A lifting column rises out of a medical cabinet, and we need the skin for one half of it, the +x side. The matching half closes the other side, so leave a visible seam of about 1 mm at x = 0.

Datum is the column's axis, at the top of its head plate. That plate is 214 x 244 mm (x by y) with 58 mm corner radii, 12 mm thick. It has M4 threads in its edge at z = -6: at y = ±45 on the flank, and at x = 22 on the front and rear. A bracket lower down offers one more M4 at x = 22, z = -542, on the front at y = -122.

The column slides through an opening of 228 x 258 mm with 64 mm corners. At full height the head stands 545 mm above the cabinet, and no gap may show. Loads are hands and knocks only. Volume: 20 a year.

At 20 a year a mould would never pay, and the shape has only vertical bends. So the cover is one 3 mm ABS sheet, cut flat, bent hot over a form and painted.

The outside is half of a 220 x 250 mm rectangle with 60 mm corners. That fits round the head plate and leaves 4 mm to the opening on every side, enough for a painted part that slides past. The edge stops 0.5 mm short of the middle, which makes half of the seam.

It is 555 mm long, so its lower end is still 10 mm inside the cabinet at full height.

Four 4.5 mm holes take M4 screws into the head plate. A fifth, at the front near the bottom, ties the long front edge to the bracket, where a hand would otherwise push it in. This screw passes through the opening just below full height, so it must have a button head: that is 2.2 mm high and leaves 1.8 mm, while a cap head of 4 mm would rub.

The model, in CadQuery:

```python
"""Column cover, the +x half (hand 1). The datum, the top of the head plate, is at z = 845 here.
hand -1 gives the matching half, with a window for the cables; it stands turned by 180 degrees."""

import cadquery as cq

CLEAR = {2.5: 2.9, 3: 3.4, 4: 4.5, 5: 5.5, 6: 6.6, 8: 9, 10: 11}
SEAM = 1
COL_W = 220
COL_D = 250
COL_R = 60
COL_T = 3
COL_TOP = 845
COL_BOTTOM = 290
HEAD_T = 12
NUT_Z = 297
COVER_SCREWS_SIDE, COVER_SCREWS_END = (-45, 45), 22
LOOM_WINDOW, LOOM_R, LOOM_Y, LOOM_Z = (66, 58), 16, 28, 742
CHAIN_Z = 752
CHAIN_SCREWS = (-35, -55)


def half_shell(width, depth, radius, wall, gap, height):
    """A bent cover: the part of a rounded rectangle's wall that lies beyond x = gap."""
    outer = cq.Workplane("XY").rect(width, depth).extrude(height).edges("|Z").fillet(radius)
    inner = (
        cq.Workplane("XY")
        .rect(width - 2 * wall, depth - 2 * wall)
        .extrude(height)
        .edges("|Z")
        .fillet(radius - wall)
    )
    half = cq.Workplane("XY", origin=(gap, 0, 0)).box(width, 2 * depth, height, centered=(False, True, False))
    return outer.cut(inner).intersect(half)


hand = 1

flank = cq.Workplane("YZ", origin=(COL_W / 2, 0, 0))
front = cq.Workplane("XZ", origin=(0, -COL_D / 2, 0))
rear = cq.Workplane("XZ", origin=(0, COL_D / 2, 0))
head_z = COL_TOP - HEAD_T / 2

p = half_shell(COL_W, COL_D, COL_R, COL_T, SEAM / 2, COL_TOP - COL_BOTTOM).translate((0, 0, COL_BOTTOM))

# Round the column head, on the +x side: in the flank, at the front, at the rear.
p = (
    p.cut(flank.pushPoints([(y, head_z) for y in COVER_SCREWS_SIDE]).circle(CLEAR[4] / 2).extrude(-COL_T))
    .cut(front.pushPoints([(COVER_SCREWS_END, head_z)]).circle(CLEAR[4] / 2).extrude(-COL_T))
    .cut(rear.pushPoints([(COVER_SCREWS_END, head_z)]).circle(CLEAR[4] / 2).extrude(COL_T))
)
p = p.cut(
    cq.Workplane("XZ", origin=(0, -hand * COL_D / 2, 0))
    .pushPoints([(COVER_SCREWS_END, NUT_Z + HEAD_T / 2)])
    .circle(CLEAR[4] / 2)
    .extrude(-hand * COL_T)
)
if hand < 0:
    window = flank.center(-LOOM_Y, LOOM_Z).rect(*LOOM_WINDOW).extrude(-COL_T).edges("|X").fillet(LOOM_R)
    chain = flank.pushPoints([(-y, CHAIN_Z) for y in CHAIN_SCREWS]).circle(CLEAR[5] / 2).extrude(-COL_T)
    p = p.cut(window).cut(chain)

result = p
```
